Near the front of a load-carrying deck, one member ties two lengthwise ribs together and takes the push of the actuator that tilts the deck.

Positions are from the deck's middle.
- The ribs are 25 mm wide, centred 75.5 mm to the left and right, and end against this member's rear face.
- A 50 × 25 mm crosswise sleeve lies along its front face, flush at top and bottom.
- The actuator pushes forward with up to 10 kN, centred 36 mm to the right, through lugs under the member. The lugs also hold on the sleeve, which stops the member from twisting. Size the member to take the whole push in bending.
- 38 mm to the left, a signal lamp with an M12 × 1 thread faces the floor. Its 3 mm lead leaves to the rear.
- Outdoor use. 300 a year.

I use a sawn length of 25 × 25 × 3 mm S355 tube. It matches the sleeve's height, welds flat against it, and gives the lamp's lead a way through.

The length is 176 mm, to the outer faces of both ribs, so each rib meets it across the rib's full width. Between the ribs' middles the span is 151 mm. With 10 kN acting 39.5 mm from one of them, the moment is 10 000 × 39.5 × 111.5 / 151 = 292 N m. The section modulus is about 1590 mm³, which gives 183 MPa, about half the yield.

The lamp's place is on the lightly loaded side, where the moment is about a third of that. There I drill 14.75 mm through the bottom wall, to centre an M12 × 1 weld nut, and 8 mm through the rear wall for a grommet.

CAD program (build123d, mm):

```python
"""Front cross tube. It runs along z from its left end, 88 mm left of the deck's middle; x points to the rear and y up."""

import math
from build123d import *

X, Y, Z = Vector(1, 0, 0), Vector(0, 1, 0), Vector(0, 0, 1)
UP = (Align.CENTER, Align.CENTER, Align.MIN)


def tan(angle):
    return math.tan(math.radians(angle))


SQ25 = (25, 25, 2)
THICK25 = (25, 25, 3)
SLEEVE = (50, 25, 2)
RIB = (25, 35, 2)
PILOT = {5: 7, 6: 8, 10: 12.5, 12: 14.75}  # holes that centre the collars of DIN 929 weld nuts
FRONT = -880
FRONT_CROSS_Y = FRONT + SLEEVE[0] + SQ25[0] / 2
RIB_X = 75.5
LAMP_AT = (-38, FRONT_CROSS_Y)


def place(origin, z_dir=Z, x_dir=None):
    """A location whose z points along z_dir."""
    return Plane(origin, x_dir or (Y if abs(Vector(z_dir).X) > 0.99 else X), z_dir).location


def box_tube(section, length, start=0, end=0):
    """Sawn tube along z; start and end are mitres across its width."""
    w, h, wall = section
    with BuildPart() as tube:
        with BuildSketch(Plane.XY.offset(-w)):
            RectangleRounded(w, h, wall + 1)
            RectangleRounded(w - 2 * wall, h - 2 * wall, 1, mode=Mode.SUBTRACT)
        extrude(amount=length + 2 * w)
        split(bisect_by=Plane((0, 0, 0), z_dir=(-tan(start), 0, 1)), keep=Keep.TOP)
        split(bisect_by=Plane((0, 0, length), z_dir=(-tan(end), 0, 1)), keep=Keep.BOTTOM)
    return tube.part


def pierce(tube, holes):
    """The tube with holes (x, y, z, way, d) drilled from a point of its middle outwards through one wall."""
    with BuildPart() as drilled:
        add(tube)
        for x, y, z, way, d in holes:
            with Locations(place((x, y, z), way)):
                Cylinder(d / 2, 40, align=UP, mode=Mode.SUBTRACT)
    return drilled.part


half = RIB_X + RIB[0] / 2

result = pierce(box_tube(THICK25, 2 * half), [(0, 0, half + LAMP_AT[0], -Y, PILOT[12]), (0, 0, half + LAMP_AT[0], X, 8)])
```
